A small lift runs on two upright stainless rods, 272 mm apart. A round bush on the first rod locates it. The part wanted here runs on the second rod and stops the lift from turning.
- Rod: 11.96 mm diameter, with a 16 mm collar at its foot.
- The lift's plate is aluminium, 10 mm thick, with a 16 mm bore for this part.
- At the bottom of its travel the lift rests on the collar through this part; the collar then lies 25 mm below the plate's underside. The stroke is 40 mm.
- The plate can become 35 °C warmer than the aluminium bed that holds the rods. It must not bind.
- The lift screw puts up to 550 N·mm of torque on the plate.
- We need 500 a year, for a bench instrument used indoors.

With two round bushes the lift would soon jam. Each has 0.02 mm of play round its rod, 0.04 mm together, and the plate uses that up at 0.04 / (272 x 0.000023) = 6 °C. At 35 °C it grows by 0.22 mm.

So the bore is a slot, 12 mm across and 13 mm long, fitted with its length towards the other rod. The rod can shift 0.5 mm each way along it but has only 0.04 mm of play across it.

The screw's torque gives a small side load: 550 / 272 = 2 N. A guiding length of 12 mm is enough for that, and the lower 23 mm are bored out to 13.5 mm, clear of the rod. That part remains because the bush must reach down to the collar.

I turn it from CuSn12 bronze, which slides well on stainless steel, and mill the slot afterwards. The 15.96 mm seat is held in the plate with retaining compound, and a 20 mm shoulder takes the push from the collar.

The part in FreeCAD (millimetres):

```python
"""Slotted bush. Its slot points at the other rod, so the warm carriage can grow."""

import FreeCAD as App
import Part
from FreeCAD import Vector

SLAB = 10
ROD_D = 12
BUSH_L = 35
BUSH_SEAT, BUSH_SLOT, BUSH_RELIEF = 16, 13, 13.5
BUSH_STEPS = [(20, BUSH_L - SLAB), (BUSH_SEAT - 0.04, SLAB)]


def turned(*steps, chamfer_by, z=0):
    """A stepped round piece that stands on z, from (diameter, length) pairs."""
    cylinders = []
    for d, length in steps:
        cylinders.append(Part.makeCylinder(d / 2, length, Vector(0, 0, z)))
        z += length
    piece = cylinders[0].multiFuse(cylinders[1:]).removeSplitter()
    rims = sorted((e for e in piece.Edges if isinstance(e.Curve, Part.Circle)), key=lambda e: e.CenterOfMass.z)
    return piece.makeChamfer(chamfer_by, [rims[0], rims[-1]])


def slot(length, width, height):
    """A round-ended bar along x that stands on the origin."""
    r = width / 2
    x = length / 2 - r
    outline = Part.Wire([
        Part.LineSegment(Vector(-x, -r, 0), Vector(x, -r, 0)).toShape(),
        Part.Arc(Vector(x, -r, 0), Vector(x + r, 0, 0), Vector(x, r, 0)).toShape(),
        Part.LineSegment(Vector(x, r, 0), Vector(-x, r, 0)).toShape(),
        Part.Arc(Vector(-x, r, 0), Vector(-x - r, 0, 0), Vector(-x, -r, 0)).toShape(),
    ])
    return Part.Face(outline).extrude(Vector(0, 0, height))


bush = turned(*BUSH_STEPS, chamfer_by=0.5)
bush = bush.cut(slot(BUSH_SLOT, ROD_D, BUSH_L))
bush = bush.cut(Part.makeCylinder(BUSH_RELIEF / 2, BUSH_L - SLAB - 2))

result = bush.removeSplitter()
Part.show(result)
```
